- A lever that slides and rocks in a lock tool: it pushes one wafer and shows how far. Two per tool, one turned over on the other; 4,000 a year.
- Datum: pivot centre at the foremost position; x runs rearwards.
- Guide slot: 6.4 mm wide, 1.3 mm high for both levers, from x = -1.25 to 27.35, 0.8 mm corners. Slide: 26.1 mm.
- Ahead of it: a groove 5.4 mm wide. Behind it: a 5.8 mm throat to x = 27.7, flaring to 11.4 mm at 30.8, which must stop the swing at 5°.
- Wafer tooth at x = -35: 3.8 mm long, reaching from 1.35 to 2.6 mm off centre.
- Pointer tip: x = 70.5, 5.1 mm off centre.
- Finger knob: 5.8 mm across, 2.5 mm spigot, with a 0.4 mm head beneath that must clear the other lever. A plate under the levers ends at x = 108.5.
- Rear limit: x = 121.5.
- Load: 5 N sideways at the knob.

Two levers share 1.3 mm, so each is 0.6 mm thick and 0.1 mm is left for sliding. Full-hard 301 stainless strip, yielding at 965 MPa, is cut by laser. Only the pivot lobe is milled, to 6.36 mm, for 0.04 mm of play. Its crowns are round for 6° each way, more than the 5° asked for, and its corners meet the slot's ends as stops.

The shank tapers so that at 5° it lies almost along the throat's wall. Its neck, about 3.3 mm wide, is the weakest section: 5 × 90.6 / (0.6 × 3.28² / 6) = 421 MPa before the fillet's effect. The nose has one straight edge and is widest near the pivot, for stiffness. The notch behind that widest place is only 0.6 mm deep for the same reason.

A barb with a 0.4 mm tip is the pointer. Past the plate's end the tail is cranked up 0.83 mm, which keeps the knob's rivet head off the other lever. The bends have a radius of four thicknesses, so the hard strip does not crack.

CAD program (FreeCAD, mm):

```python
"""Lifter."""

import FreeCAD as App
import Part
from FreeCAD import Vector
from math import cos, radians, sin, tan

CORNER_R = 0.8  # inside corners of all pockets
SLOT_W = 6.4
THROAT_W = 5.8
FEELER_ARM, POINTER_ARM, POINTER_Y = 35, 70.5, 5.1
SWING = 5  # degrees; the farthest reading is at about 4.2, and the rest is for a lifter that bends under its wafer
LIFTER_T = 0.6
LOBE_D, CROWN = SLOT_W - 0.04, 6  # round for so many degrees each way; its corners, too steep to wedge, stop the slide
BACK_Y, KNEE_X, KNEE_Y = 2.6, -12.5, -1.5  # the nose's straight edge, and its widest place
NOTCH, NOTCH_END = 0.6, -5  # the notch behind the knee is kept shallow, so that the nose stays stiff
SHANK_START, SHANK_END, SHANK_BACK, TAIL_START = 2, 29.2, 2.8, 31.5
SHANK_R, ROOT_R = 3, 0.2  # blends at the shank's neck and at the lobe
TAIL_W, KNOB_X = 6, 118.3
BARB_L, BARB_FREE, BARB_Y, BARB_TIP, BARB_R = 12, 3, 5.7, 0.4, 0.5  # the pointer
BEND_R = 4 * LIFTER_T
CRANK_X, CRANK_ANGLE, CRANK_L = 111, 15, 2.5  # keeps the rivet's head off the other lifter
LAND_Y = 1.35
FEELER_L = 3.8
SPIGOT_D = 2.5
NOSE_L = FEELER_ARM + FEELER_L / 2
CRANK_END = CRANK_X + CRANK_L * cos(radians(CRANK_ANGLE)) + (2 * BEND_R + LIFTER_T) * sin(radians(CRANK_ANGLE))
CRANK_RISE = CRANK_L * sin(radians(CRANK_ANGLE)) + (2 * BEND_R + LIFTER_T) * (1 - cos(radians(CRANK_ANGLE)))


def rounded(corners):
    """A plate from its corners (x, y) or (x, y, radius), counter-clockwise."""
    points = [Vector(c[0], c[1], 0) for c in corners]
    plate = Part.Face(Part.makePolygon(points + points[:1])).extrude(Vector(0, 0, LIFTER_T))
    for x, y, radius in (c for c in corners if len(c) == 3):
        middle = Vector(x, y, LIFTER_T / 2)
        edge = min(plate.Edges, key=lambda e: e.CenterOfMass.distanceToPoint(middle))
        plate = plate.makeFillet(radius, [edge])
    return plate


def lobe_crown():
    """The lobe's crown on the +y side, an arc-shaped slot."""
    outer, inner = LOBE_D / 2, LOBE_D / 2 - 2 * CORNER_R
    s, c = sin(radians(CROWN)), cos(radians(CROWN))
    middle = (outer + inner) / 2
    end_x, end_y = middle * s + CORNER_R * c, middle * c - CORNER_R * s
    outer_left, outer_right = Vector(-outer * s, outer * c, 0), Vector(outer * s, outer * c, 0)
    inner_left, inner_right = Vector(-inner * s, inner * c, 0), Vector(inner * s, inner * c, 0)
    outline = Part.Wire([
        Part.Arc(outer_left, Vector(0, outer, 0), outer_right).toShape(),
        Part.Arc(outer_right, Vector(end_x, end_y, 0), inner_right).toShape(),
        Part.Arc(inner_right, Vector(0, inner, 0), inner_left).toShape(),
        Part.Arc(inner_left, Vector(-end_x, end_y, 0), outer_left).toShape(),
    ])
    return Part.Face(outline).extrude(Vector(0, 0, LIFTER_T))


def lifter_flat():
    """The flat of the lifter, up to the tail's crank. The shank tapers so that, fully swung, it meets the throat."""
    half, root, under = TAIL_W / 2, POINTER_ARM - BARB_FREE, POINTER_Y - BARB_TIP / 2
    neck = THROAT_W / 2 / cos(radians(SWING)) - SHANK_END * tan(radians(SWING))
    flat = rounded([
        (-NOSE_L, LAND_Y, BARB_R), (KNEE_X, KNEE_Y), (KNEE_X + NOTCH, KNEE_Y + NOTCH, 2 * BARB_R),  # nose
        (NOTCH_END, KNEE_Y, SHANK_R), (0, -BACK_Y),
        (2 * SHANK_START, -SHANK_BACK), (SHANK_END, -SHANK_BACK), (TAIL_START, -half), (CRANK_X, -half), (CRANK_X, half),  # shank and tail
        (root, half, BARB_R), (root, under, BARB_R), (POINTER_ARM, under), (POINTER_ARM, under + BARB_TIP),  # pointer
        (root - 2 * BARB_R, BARB_Y, half), (POINTER_ARM - BARB_L, half),
        (TAIL_START, half, BARB_R), (SHANK_END, neck, SHANK_R), (SHANK_START, BACK_Y), (-NOSE_L, BACK_Y),
    ])
    crown = lobe_crown()
    flat = flat.fuse([crown, crown.mirror(Vector(0, 0, 0), Vector(0, 1, 0))]).removeSplitter()  # the lobe's two crowns
    roots = [
        e for e in flat.Edges
        if e.BoundBox.ZLength > LIFTER_T / 2 and CORNER_R < abs(e.CenterOfMass.x) < 2 * CORNER_R
    ]
    return flat.makeFillet(ROOT_R, roots)


def tail_end(start, knob_x):
    """The round end of the tail, with the hole for the knob's spigot."""
    half = TAIL_W / 2
    a, b = Vector(knob_x, half, CRANK_RISE), Vector(start, half, CRANK_RISE)
    c, d = Vector(start, -half, CRANK_RISE), Vector(knob_x, -half, CRANK_RISE)
    outline = Part.Wire([
        Part.LineSegment(a, b).toShape(),
        Part.LineSegment(b, c).toShape(),
        Part.LineSegment(c, d).toShape(),
        Part.Arc(d, Vector(knob_x + half, 0, CRANK_RISE), a).toShape(),
    ])
    hole = Part.makeCylinder(SPIGOT_D / 2, 3 * LIFTER_T, Vector(knob_x, 0, CRANK_RISE - LIFTER_T))
    return Part.Face(outline).extrude(Vector(0, 0, LIFTER_T)).cut(hole)


def tail_section(x, z):
    """The tail's cross-section, its underside at height z."""
    half = TAIL_W / 2
    return Part.Face(Part.makePolygon([
        Vector(x, -half, z),
        Vector(x, half, z),
        Vector(x, half, z + LIFTER_T),
        Vector(x, -half, z + LIFTER_T),
        Vector(x, -half, z),
    ]))


lower_axis = Vector(CRANK_X, 0, LIFTER_T + BEND_R)
upper_axis = Vector(CRANK_END, 0, CRANK_RISE - BEND_R)
lower_bend = tail_section(CRANK_X, 0).revolve(lower_axis, Vector(0, -1, 0), CRANK_ANGLE)
crank = tail_section(CRANK_X, 0).extrude(Vector(CRANK_L, 0, 0))
crank.rotate(lower_axis, Vector(0, -1, 0), CRANK_ANGLE)
upper_bend = tail_section(CRANK_END, CRANK_RISE).revolve(upper_axis, Vector(0, -1, 0), CRANK_ANGLE)

result = lifter_flat().fuse([lower_bend, crank, upper_bend, tail_end(CRANK_END, KNOB_X)]).removeSplitter()
Part.show(result)
```
